- What it does: closes the end of a glove's index, middle or ring finger, grips objects, and carries a rigid ring by which an elastic cord pulls the finger straight.
- Origin: on the finger's axis, 24 mm before the seam with the finger's sleeve. At the seam the sleeve is 20 mm outside and 18.4 mm inside.
- End joint: 12 mm from the seam. It bends 70° from straight, and at rest the cord holds the tip 22° back, so the tip swings through 92° in all.
- Fingertip: the cover ends 28 mm past the joint.
- Ring: 20 mm bore, 6 mm long, from 5.5 to 11.5 mm past the joint. On the nail side a notch for the cord, 4.2 mm wide, opens into the bore. It slides on over the tip and is glued with polyurethane adhesive.
- Pull on the ring, toward the hand: 20 N in use, 40 N in test. It acts in the notch, 12 mm from the finger's axis.
- Quantity: 30 a year, one shape for the three fingers.
- Setting: dry rooms, cups and pens.

This piece must grip and take glue, yet still bend at one joint. I use 0.8 mm stretch nylon knit faced with polyurethane. The facing grips a cup and suits the ring's adhesive.

Heat-setting over a former shapes the tip as a dome but can't close it: drawn from flat knit, a cover 40 mm deep and 20 mm wide would fold. So it must start as tubular knit, cut longer on the pad side and closed by a flat seam over the nail, about 20 mm past the joint, like the toe of a sock. That leaves no seam under the finger pad. The program doesn't draw this seam. The former holds the tip 22° back, the angle at which the cord rests it, so the knit isn't creased when the hand is open.

The outside starts at 20 mm to meet the sleeve, swells to 21.4 mm just before the joint, and returns to 20 mm where the ring sits. Beyond the ring it only gets smaller, so the ring slides on from the tip. The glued band, 6 mm long, is about 350 mm² without the notch, and 40 N loads it to about 0.11 MPa on average. But the cord pulls 12 mm off the axis, which raises this to about 0.45 MPa beside the notch if the glue alone keeps the ring from tilting. Flexible polyurethane adhesive bears 1 MPa or more.

The only open edge is the square one at the sleeve.

CAD program (build123d, mm):

```python
"""Stall. The origin is on the finger's axis, 24 mm before the seam with the sleeve, at the middle of the arch that guides the cord (the "guide").
Z runs toward the fingertip, and -Y toward the nail."""

import math
from collections import namedtuple
from functools import cache, partial
from build123d import *

KNIT = 0.8
Digit = namedtuple("Digit", "knuckle slope guide lean pitch roll joints lift ring girth seams")
LONG_FINGER = (10, 0, (12, 36), (22, 0), 5.5, (10.5, 11.2, 10), (-1, 24))
DIGITS = {
    "thumb": Digit((-52.5, 3.5, 138), -16, (-56, 5, 155.3), -19, 18, 28, (15.5,), (31, -6), 4.5, (10.5, 10.7, 10.5), (-1,)),
    "index": Digit((-26, -3, 166), 4, (-24.5, 2, 195), -2, *LONG_FINGER),
    "middle": Digit((-1, -3, 168), 6, (6, 2, 199.5), 11.5, *LONG_FINGER),
    "ring": Digit((18, -3, 160), 12, (28, 2, 184.5), 24, *LONG_FINGER),
    "little": Digit((34, 0, 148.5), 12, (42.5, 2, 161), 54, 5, 0, (8, 20), (22, -13), 5, (9.5, 9.7, 9), (-2.5, 12.3)),
}
TIPS = {"thumb": (20.5, 2.8, -0.2), "index": (19.5, 2.5, 0.4), "little": (19.5, 2.5, 0.4)}
FINGER_WAIST, TIP_SWELL = 0.5, 0.2  # under the guide's radius between the outer joints, and over it where the knit bunches behind the ring
MDF = 6
FAR = 400


def guide_place(name):
    d = DIGITS[name]
    return Pos(d.guide) * Rot(0, d.lean, 0) * Rot(-d.pitch, 0, 0) * Rot(0, 0, -d.roll)


def tip_place(name):
    d = DIGITS[name]
    return guide_place(name) * Pos(0, 0, d.joints[-1]) * Rot(*d.lift, 0)


def spot(place, x=0, y=0, z=0):
    return (place * Pos(x, y, z)).position


def circle(place, radius):
    return [tuple(spot(place * Rot(0, 0, 45 * k), -radius)) for k in range(8)]


def tube(rings):
    return [(a[k - 1], a[k], b[k], b[k - 1]) for a, b in zip(rings, rings[1:]) for k in range(len(a))]


def cap(ring, rise):
    """The quads that close a tube's far end, with a crown that rises so far."""
    half = len(ring) // 2
    backs, palms = ring[1:half], ring[:half:-1]
    spine = [ring[0], *(tuple((Vector(a) + Vector(b)) / 2 + rise) for a, b in zip(backs[1:-1], palms[1:-1])), ring[half]]
    return [(near[k], near[k + 1], far[k + 1], far[k]) for near, far in ((backs, spine), (spine, palms)) for k in range(half - 2)]


def floor(ring):
    return [quad[::-1] for quad in cap(ring, Vector(0, 0, -MDF))]


def smooth(quads, grow=0):
    """The solid whose skin flows through the marks of a closed cage, so much further out (in, if negative): one cubic patch for each quad."""
    fans = {}
    for quad in quads:
        for k in range(4):
            fans.setdefault(quad[k], []).append(quad[k:] + quad[:k])

    def mean(points):
        return sum(points, Vector()) / len(points)

    def inner(a, b, c, d):
        return (poles[a] * len(fans[a]) + (poles[b] + poles[d]) * 2 + poles[c]) / (len(fans[a]) + 5)

    def at(a, toward=None):
        return mean([inner(*quad) for quad in fans[a] if toward in (None, quad[1], quad[3])])

    def through(marks, loose=()):
        nonlocal poles
        poles = marks
        for _ in range(3):
            poles = {a: poles[a] if a in loose else poles[a] + marks[a] - at(a) for a in fans}
        return poles

    webs = {a for quad in quads if sum(len(fans[b]) > 4 for b in quad) > 1 for a in quad}  # these marks only draw the skin toward them
    poles = skin = through({a: Vector(a) for a in fans}, webs)
    normals = through({a: mean([(at(a, b) - at(a)).cross(at(a, d) - at(a)) for _, b, _, d in fan]).normalized() for a, fan in fans.items()})
    poles = {a: skin[a] + normals[a] * grow for a in fans}
    return Solid(Shell([Face.make_bezier_surface([[at(a), at(a, b), at(b, a), at(b)], [at(a, d), inner(a, b, c, d), inner(b, c, d, a), at(b, c)],
                                                  [at(d, a), inner(d, a, b, c), inner(c, d, a, b), at(c, b)], [at(d), at(d, c), at(c, d), at(c)]]) for a, b, c, d in quads]))


def dome(radius, length, fullness, rise, turns=(0, 15, 30, 45, 60, 72, 83)):
    """A fingertip's round sections: (place, radius)."""
    rows = [(length * math.sin(a), radius * math.cos(a) ** (2 / fullness)) for a in map(math.radians, turns)]
    return [(Pos(0, rise * (r - radius), s), r) for s, r in rows]


@cache
def digit_form(name, grow=0):
    """A digit's outside, about the middle of its guide."""
    d = DIGITS[name]
    at_guide, at_joint, at_ring = d.girth
    shaft = [(d.joints[0] - 3, at_joint)] if name == "thumb" else [(0.4 * d.joints[1], at_joint), (0.67 * d.joints[1], at_guide - FINGER_WAIST), (0.92 * d.joints[1], at_guide + TIP_SWELL)]
    in_ring = guide_place(name).inverse() * tip_place(name) * Pos(0, 0, d.ring + MDF / 2)
    tip = dome(at_ring, *TIPS[name], (0, 25, 48, 70))
    rings = [*(circle(Pos(0, 0, s), r) for s, r in ((-2 * shaft[0][0], at_guide), (-shaft[0][0], at_guide), (0, at_guide), *shaft)), *(circle(in_ring * place, r) for place, r in tip)]
    crown = spot(in_ring, 0, -TIPS[name][2] * at_ring * 0.7, TIPS[name][0]) - (in_ring * tip[-1][0]).position
    return smooth(floor(rings[0]) + tube(rings) + cap(rings[-1], crown), grow)


def trim_box(left, right, low, high):
    return Solid.make_box(right - left, FAR / 2, high - low, Plane((left, -FAR / 4, low)))


def panel(form, trim):
    with BuildPart() as knit:
        add(form(0))
        add(trim_box(*trim), mode=Mode.INTERSECT)
        add(form(-KNIT), mode=Mode.SUBTRACT)
    return knit.part


def stall_cut(name="index"):
    """Over the end joint and the tip, in knit that is faced with polyurethane."""
    return partial(digit_form, name), (-FAR / 4, FAR / 4, DIGITS[name].seams[-1], FAR / 4)


name = "index"

result = panel(*stall_cut(name))
```
